A tilting cradle under a 500 kg welding table needs its two long sides closed; with two cradles in each cell, that makes 480 pieces a year. Take the tilt axis at the cradle's mid-length as datum. The end walls' outer faces are at ±252 mm, and the walls run from 152 mm below the axis to the underside of a 19 mm top plate, whose upper face is 174 mm above it. Walls and top plate are 357 mm wide. The tilt drive's peak of 6500 N m passes along the cradle as a couple between the two sides, about 18 kN in the plane of each.

This side works in shear, and that favours an unbroken plate. It is a rectangle of 504 x 326 mm, which covers the edges of both end walls and of the top plate. The outer edges finish flush, which closes the corners and leaves no groove for a weld outside. So 5 mm fillets run along the inside corners, which a torch reaches from below while the cradle's bottom is still open.

With 6.35 mm of S235 the shear stress is 18,000 / (326 x 6.35) = 8.7 MPa. Strength would allow much less. The thickness suits welding to 19 mm plate and helps keep the cradle stiff while its seats are machined.

There are no holes, bends or handed features. One laser-cut blank serves both sides of both cradles.

CAD program (FreeCAD, mm):

```python
"""Cradle side, drawn flat: x runs along the cradle from its mid-length, y is the height from the tilt axis, and z = 0 is the inner face, against the walls."""

import FreeCAD as App
import Part
from FreeCAD import Vector

PLATE_6 = 6.35

CRADLE_HALF_L = 252
CRADLE_BOTTOM = -152
CRADLE_TOP = 174
thickness = PLATE_6

result = Part.makeBox(
    2 * CRADLE_HALF_L,
    CRADLE_TOP - CRADLE_BOTTOM,
    thickness,
    Vector(-CRADLE_HALF_L, CRADLE_BOTTOM, 0),
)
Part.show(result)
```
